Inside a hydraulic lifting ram, something has to end the outward stroke. It sits round the rod, between the shoulder of the guide at the rod's foot and the inner end of the screwed-in gland.

The rod is 34.925 in diameter and the cylinder's bore is 41.28. At full stroke the distance from guide shoulder to gland face must be 216 mm. Oil has to flow past it freely. If the pump keeps running at the end of the stroke, the pressure rises to 220 bar on the rod's section, which presses the gland against this part with 21 kN. It always works in oil. Two rams a truck, so 200 a year.

The job is to be a spacer of the right length that stands 21 kN endwise. A standard steel tube does that, sawn square to 216 and deburred. There is nothing to machine, and since it runs in oil it needs no coating.

I take 38.1 x 1.5 in S235. Its nominal bore of 35.1 slips over the 34.925 rod with under 0.2 of play, so the tube stays centred. The inner seam of a common welded tube would take up that play and jam on the rod, so I order drawn precision tube, smooth inside, with a bore of 34.95 to 35.25. Outside, 1.6 remains all round to the cylinder's bore for the oil.

The wall's section is π x 36.6 x 1.5 = 172 mm², so the end load gives 122 MPa, about half of the yield. A 1 mm wall would carry 186 MPa, too near the yield of 235 for knocks at the end of the stroke.

The length also keeps guide and gland 216 apart at full stroke, which steadies the extended rod.

The model, in OpenSCAD:

```openscad
// Stop tube.

$fn = 96;

T19 = 19.05;
GROUND_GAP = 35;
FOOT_TOP = GROUND_GAP + T19;
STROKE = 1450;
RAM_BASE_H = 60;
RAM_SPIGOT = 10;
RAM_TUBE_Z = [FOOT_TOP + RAM_BASE_H, 1806];
NECK_H = 62;
NECK_SOCKET = 10;
GLAND_DEPTH = 38;
NECK_TOP = RAM_TUBE_Z[1] - NECK_SOCKET + NECK_H;
GUIDE_H = 30;
ROD_FOOT = RAM_TUBE_Z[0] + RAM_SPIGOT + GUIDE_H;
STOP_TUBE = [38.1, 1.5];
STOP_TUBE_L = NECK_TOP - GLAND_DEPTH - STROKE - ROD_FOOT;

eps = 1;

module make_tube(outside, wall, length) {
    difference() {
        cylinder(d = outside, h = length);
        translate([0, 0, -eps])
            cylinder(d = outside - 2 * wall, h = length + 2 * eps);
    }
}

make_tube(STOP_TUBE[0], STOP_TUBE[1], STOP_TUBE_L);
```
